- Needed: 200,000 a year, to close the underside of a small servo, support its circuit board and clamp its lead.
- Datum: centre of the underside, z up. Nothing may stand below z 0.
- Shell above: 40.3 x 20.3, corners 1.3, seam at z 3.6; its lip, 39.2 x 19.2, and corner posts reach down to z 2.8.
- Four 2 x 30 screws at (±17.7, ±7.7), heads 3.5 x 1.3, enter from below. They thread from z 25.8 upward, want about 6 mm of thread, and must end below z 32.8.
- Board: 34.8 x 16.8, corners chamfered 4 to pass the posts, underside at z 2.8, with its parts on that side. Pins and tags reach z 1.8 at x -10.5 and around x 9.9.
- Lead grommet: +x end, 5.6 wide, 3.6 high when free; it must be squeezed to 3.2 under an edge at z 6.
- The servo is tilted, this end first, into an opening of 41 x 20.5.
- Dust must stay out.

Several neighbours meet in 3.5 mm of height, which calls for a moulded tray. PA6-GF30 lets the floor be 1.2 mm.

The screws set the corners. A head seat at z 1.8 puts their tips at z 31.8, with nearly 6 mm of thread, and the heads end at z 0.5. The recesses are open to the outside. The 1 mm pads left above them lie directly under the shell's posts, so the clamp force goes straight through and doesn't bend the floor.

Small ledges along both sides carry the board at z 2.8, clear of the pins. The rim has a rebate for the shell's lip, with 0.05 mm of play per side, and stops 0.1 mm short of the seam so that the posts bear first.

A notch with its floor at z 2.8 presses the grommet to 3.2 mm. The lower edges are chamfered, 2 mm at the ends and 1.4 mm along the sides, to help the servo tilt into its opening.

The part in build123d (millimetres):

```python
"""Bottom cover."""

from collections import namedtuple
from build123d import *

LENGTH = 40
CORNER_R = 1.3
BASE_LENGTH, BASE_WIDTH = 40.3, 20.3  # at the lower seam, where the middle shell's draft ends
WALL = 1.2
DRAFT = 0.5
LOWER_SEAM = 3.6
SEAM_GAP = 0.1
LIP = 0.55
LIP_H = 0.8
LIP_PLAY = 0.05
SIDE_CHAMFER, END_CHAMFER, TRAY_CHAMFER = 1.4, 2, 1.1  # the ends let the servo tilt into the chassis opening of 41 x 20.5
SCREW_X, SCREW_Y = 17.7, 7.7
SCREW_CLEAR = 2.4
HEAD_SEAT = 1.8
HEAD_ROOM = 1.95
RIB_T = 0.9
Ring = namedtuple("Ring", "teeth tip_d root_d")
Stage = namedtuple("Stage", "module centres shift backlash pinion wheel")
STAGE_1 = Stage(0.3, 9.3, 0.25, 0.06, Ring(11, 4, 2.7), Ring(51, 15.7, 14.45))
STAGE_4 = Stage(0.6, 11.1, 0.2, 0.03, Ring(9, 6.8, 4.35), Ring(28, 17.5, 15.2))
OUTPUT_X = 9.9
MIDDLE_X = OUTPUT_X - STAGE_4.centres
MOTOR_X = MIDDLE_X - STAGE_1.centres
LEDGE_XS = (0, OUTPUT_X)
LEDGE_Y = 7.6
BOARD_Z = LOWER_SEAM - LIP_H
LEAD_Z = 4.4
NECK_W = 5.6
NECK_H = 3.2
LOW = (Align.CENTER, Align.CENTER, Align.MIN)
CORNERS = [(sx * SCREW_X, sy * SCREW_Y) for sx in (-1, 1) for sy in (-1, 1)]


def up(z):
    """Sketch plane for a feature that rises from z."""
    return Plane.XY.offset(z)


def down(z):
    """Sketch plane for a feature that hangs from z."""
    return Plane(origin=(0, 0, z), x_dir=(1, 0, 0), z_dir=(0, 0, -1))


def corner_squares(reach):
    """Four rounded squares that fill the case's corners, to reach inside the screws' axes."""
    size = 10
    with BuildSketch() as squares:
        with GridLocations(2 * (SCREW_X - reach) + size, 2 * (SCREW_Y - reach) + size, 2, 2):
            RectangleRounded(size, size, reach)
    return squares.sketch


def tray_room():
    """The hollow of the bottom cover, between the pads under the posts and the ledges under the board."""
    with BuildPart() as hollow:
        with BuildSketch(up(WALL)):
            Rectangle(BASE_LENGTH - 2 * WALL, BASE_WIDTH - 2 * WALL)
        extrude(amount=BOARD_Z - WALL)
        chamfer(hollow.edges().group_by(Axis.Z)[0], TRAY_CHAMFER)
        with BuildSketch(up(WALL)):
            add(corner_squares(HEAD_ROOM + WALL))
            with Locations(*[(x, 0) for x in (MOTOR_X, *LEDGE_XS)]), GridLocations(0, 2 * LEDGE_Y + 3, 1, 2):
                Rectangle(RIB_T, 3)
        extrude(amount=BOARD_Z - WALL, mode=Mode.SUBTRACT)
        draft(hollow.faces().filter_by(Axis.Z, reverse=True).filter_by(lambda f: abs(f.normal_at().Z) < 0.01), down(BOARD_Z), DRAFT)
    return hollow.part


rim, post_z = LOWER_SEAM - SEAM_GAP, LOWER_SEAM - LIP_H
with BuildPart() as cover:
    with BuildSketch(down(rim)):
        RectangleRounded(BASE_LENGTH, BASE_WIDTH, CORNER_R)
    extrude(amount=rim, taper=DRAFT)
    # open corner recesses for the screw heads, and the chamfer between them
    with BuildSketch(up(0)):
        add(corner_squares(HEAD_ROOM))
    extrude(amount=HEAD_SEAT, taper=1, mode=Mode.SUBTRACT)
    for plane, half, size in ((Plane.XZ, BASE_LENGTH / 2, END_CHAMFER), (Plane.YZ, BASE_WIDTH / 2, SIDE_CHAMFER)):
        with BuildSketch(plane):
            with GridLocations(2 * half, 0, 2, 1):
                RegularPolygon(size, 4)
        extrude(amount=LENGTH, both=True, mode=Mode.SUBTRACT)
    add(tray_room(), mode=Mode.SUBTRACT)
    with BuildSketch(up(post_z)):
        RectangleRounded(BASE_LENGTH - 2 * (LIP - LIP_PLAY), BASE_WIDTH - 2 * (LIP - LIP_PLAY), CORNER_R - LIP)
    extrude(amount=LIP_H, mode=Mode.SUBTRACT)
    with Locations((BASE_LENGTH / 2, 0, LEAD_Z - NECK_H / 2)):  # the floor of this notch presses the grommet
        Box(2 * WALL, NECK_W, NECK_H, align=LOW, mode=Mode.SUBTRACT)
    with Locations(*CORNERS):
        Cylinder(SCREW_CLEAR / 2, post_z, align=LOW, mode=Mode.SUBTRACT)

result = cover.part
```
